Fitters open a valve box a few times a year to adjust regulators. This part closes the box's open front against dust.

- The box measures 300 mm wide by 350 mm high outside, in 1.5 mm sheet.
- M5 threads sit in its side walls, 15 mm behind the open rim: two in the top and two in the bottom wall, 100 mm each side of centre, and one in the left wall as seen from the front, 90 mm below mid-height.
- On the other side an air tank stands 155 mm from the box's centre line.
- Tubes inside end 6 mm short of the rim.
- It carries no load but its own weight and must come off without disturbing the box.
- 150 a year.

A shallow tray that slips over the box sheds dust better than a flat plate on the rim, and it puts the screws where the box already has threads. It is folded from 1.5 mm DC01 and powder coated.

Inside it is 0.6 mm larger than the box each way, 0.3 mm a side. That makes it 303.6 mm wide, so it stays 3 mm off the air tank.

The tray is 26 mm deep. Its face stands 1 mm off the box's rim, because the inside bend radius of 1.5 mm would otherwise catch on the rim's corners. The five 5.5 mm holes therefore lie 17.5 mm from the outer face, and nearly 6 mm of sheet remains between each hole and the free edge.

All four corners are welded shut and ground flush before coating, because folding alone leaves them open to dust. Where two bends meet, it leaves a notch 3 mm square at each corner of the face, and the 1 mm gap over the rim leads from there into the box. From each notch a slit of 0.3 mm between the two walls runs on to the free edge, so the weld fills that as well. It has to be flush inside too, where the box has only 0.3 mm of play a side.

The part in build123d (millimetres):

```python
"""Head cabinet lid. It lies on its outer face (z = 0), with its walls toward the box; y is up, and right (+x) here is the left as seen from the front."""

from collections import namedtuple
from build123d import *

T1 = 1.52
CLEAR = {4: 4.5, 5: 5.5, 6: 6.6, 8: 9, 10: 11, 12: 13.5}
CABINET = (300, 350, 150)
LID_DEPTH = 26
LID_PLAY = 0.3
LID_SEAT = 1
CABINET_LID_X, LID_SCREW_IN, LID_KNOB_Y = 100, 15, -90
WINDOW = (28, 64)
X = Vector(1, 0, 0)
Z = Vector(0, 0, 1)


def spot(frame, *point):
    return (frame * Pos(*point)).position


def way_of(frame, way):
    return spot(frame, *way) - frame.position


Flange = namedtuple("Flange", "edge width angle wall")
Blank = namedtuple("Blank", "thickness radius base flanges")


def fold(blank):
    t, reach = blank.thickness, blank.thickness + blank.radius
    extrude(blank.base, t)
    for edge, width, angle, wall in blank.flanges:
        hinge = edge * Pos(0, 0, reach)
        root = Face.make_rect(width, t, Plane(edge * Pos(0, 0, t / 2) * Rot(90, 0, 0)))
        revolve(root, Axis(hinge.position, way_of(edge, X)), angle)
        raised = hinge * Rot(angle, 0, 0) * Pos(0, 0, -reach)
        extrude(wall.moved(raised), t, dir=way_of(raised, Z))


def tray(width, height, depth, base_holes=(), wall_holes=(), window=None):
    """An open box as it is folded. At its corners a slit of 0.3 stays open between the walls, and a notch at the ends of the bends, until they are welded. base_holes: (x, y, d); wall_holes: (side, along, z, d), side 0 top, 1 left, 2 bottom, 3 right."""
    reach = 2 * T1
    with BuildSketch() as base:
        Rectangle(width - 2 * reach, height - 2 * reach)
        for x, y, d in base_holes:
            with Locations((x, y)):
                Circle(d / 2, mode=Mode.SUBTRACT)
        if window:
            with Locations(window):
                SlotOverall(WINDOW[1], WINDOW[0], rotation=90, mode=Mode.SUBTRACT)
    flanges = []
    for side, (along, out) in enumerate([(width, height), (height, width)] * 2):
        with BuildSketch() as wall:
            Rectangle(along - 2 * T1 - 0.4, depth - reach, align=(Align.CENTER, Align.MIN))
            for _, u, z, d in (hole for hole in wall_holes if hole[0] == side):
                with Locations((u if side in (0, 1) else -u, z - reach)):
                    Circle(d / 2, mode=Mode.SUBTRACT)
        flanges.append(Flange(Rot(0, 0, 90 * side) * Pos(0, out / 2 - reach), along - 2 * reach, 90, wall.sketch))
    return Blank(T1, T1, base.sketch, flanges)


def lid_screw_holes(size, x, z, d):
    return [(side, u, z, d) for side in (0, 2) for u in (-x, x)]


def lid_blank(size, x, knobs=()):
    wider, z = 2 * (T1 + LID_PLAY), LID_SCREW_IN + LID_SEAT + T1
    return tray(size[0] + wider, size[1] + wider, LID_DEPTH, wall_holes=[*lid_screw_holes(size, x, z, CLEAR[5]), *[(3, y, z, CLEAR[5]) for y in knobs]])


def block(width, height, radius):
    """As high as the lid is deep, with its lower edges rounded."""
    with BuildPart() as solid:
        Box(width, height, LID_DEPTH, align=(Align.CENTER, Align.CENTER, Align.MIN))
        fillet(solid.edges().group_by(Axis.Z)[0], radius)
    return solid.part


def corner_welds(size):
    """They fill the notch and the slit at each corner, flush with bends and walls inside and out."""
    reach = 2 * T1
    width, height = (side + 2 * (T1 + LID_PLAY) for side in size[:2])
    skin = block(width, height, reach) - Pos(0, 0, T1) * block(width - 2 * T1, height - 2 * T1, T1)
    return skin - Box(width - 2 * reach, 2 * height, 3 * LID_DEPTH) - Box(2 * width, height - 2 * reach, 3 * LID_DEPTH)


with BuildPart() as lid:
    fold(lid_blank(CABINET, CABINET_LID_X, [LID_KNOB_Y]))

result = lid.part + corner_welds(CABINET)
```
